- One sheet of the fixed core of an eight-pole servo motor. 420 equal sheets make a core 210 mm long; 1,260,000 a year.
- The rotor turns inside it and is 95.8 mm across.
- Outside is an aluminium housing with 8 mm walls, bored 172 ±0.02 mm. It is heated to 160 °C for assembly and runs at up to 110 °C. It alone must hold the core against 230 N m.
- The winding needs 36 equal slots. Each takes 81 wires of 1.08 mm over the enamel, a 0.3 mm liner and a closing strip. Wires enter from the bore.
- Each pole sends 5.3 mWb through the core, at up to 133 Hz.
- The sheets are joined into a stack before winding.
- The rotor needs as many sheets of the same steel, 88 mm across.

420 sheets in 210 mm make each 0.5 mm thick. At 1.26 million a year they are stamped, and the 97 mm bore lets the rotor's sheet come out of the same blank.

The outside is 172.3 mm. The 0.3 mm of interference disappears in the hot housing, which grows by 0.56 mm, and returns as grip.

Teeth are 4.8 mm wide with parallel flanks, so the flux meets the same width of steel along the tooth. The slots therefore widen outwards, from 4.0 mm at the neck to about 8 mm, and end at a radius of 75 mm. The 11.1 mm ring behind them carries half a pole's flux: 2.65 mWb over 11.1 x 210 mm is 1.1 T.

Slot mouths are 2.6 mm wide, enough for two wires side by side, and leave tips that hold the closing strip. Six V grooves, 1.65 mm deep, take weld seams. They lie behind teeth, not behind slots, where the ring is narrowest.

The part in build123d (millimetres):

```python
"""Stator lamination."""

import math
from build123d import *

CORE_DRAFT = 3
SHEET = 0.5
STATOR_D, STATOR_BORE, STATOR_GRIP = 172, 97, 0.3  # at the loosest, a sheet of 172.25 in a bore of 172.02, the housing grips up to 140 C, and carries 2000 N m at 110 C
SLOTS, TOOTH_W, SLOT_MOUTH, SLOT_TIP_R, SLOT_NECK_R, SLOT_FLOOR_R, SLOT_CORNER = 36, 4.8, 2.6, 49.5, 50.5, 75, 1.2
SEAMS, SEAM_DEPTH = 6, 1.5
SLOT_PITCH = 360 / SLOTS


def lean(height, angle=CORE_DRAFT):
    return height * math.tan(math.radians(angle))


def rounded_outline(points):
    """A face from (x, y) or (x, y, corner radius)."""
    with BuildSketch() as outline:
        with BuildLine():
            FilletPolyline(*[p[:2] for p in points], radius=[p[2] if len(p) == 3 else 0 for p in points], close=True)
        make_face()
    return outline.sketch


def slot_half_width(radius):
    """The teeth have parallel flanks."""
    return lean(radius, SLOT_PITCH / 2) - TOOTH_W / 2 / math.cos(math.radians(SLOT_PITCH / 2))


def both_flanks(corners):
    return [(x, -y, *r) for x, y, *r in corners] + corners[::-1]


def slot_floor(inset):
    floor, corner = SLOT_FLOOR_R - inset, SLOT_CORNER - inset / 2
    return [(floor - corner, slot_half_width(floor - corner) - inset), (floor, slot_half_width(floor) - inset - corner)]


def slot_corners():
    return both_flanks([(STATOR_BORE / 2 - 1, SLOT_MOUTH / 2), (SLOT_TIP_R, SLOT_MOUTH / 2), (SLOT_NECK_R, slot_half_width(SLOT_NECK_R)), *slot_floor(0)])


def seam_corners():
    """A V groove in the rim, for one of the stack's weld seams."""
    return [(STATOR_D / 2 - SEAM_DEPTH, 0), (STATOR_D / 2 + 0.5, -SEAM_DEPTH - 0.5), (STATOR_D / 2 + 0.5, SEAM_DEPTH + 0.5)]


with BuildPart() as lamination:
    with BuildSketch():
        Circle((STATOR_D + STATOR_GRIP) / 2)
        Circle(STATOR_BORE / 2, mode=Mode.SUBTRACT)
        with PolarLocations(0, SLOTS, SLOT_PITCH / 2):
            add(rounded_outline(slot_corners()), mode=Mode.SUBTRACT)
        with PolarLocations(0, SEAMS):
            add(rounded_outline(seam_corners()), mode=Mode.SUBTRACT)
    extrude(amount=SHEET)

result = lamination.part
```
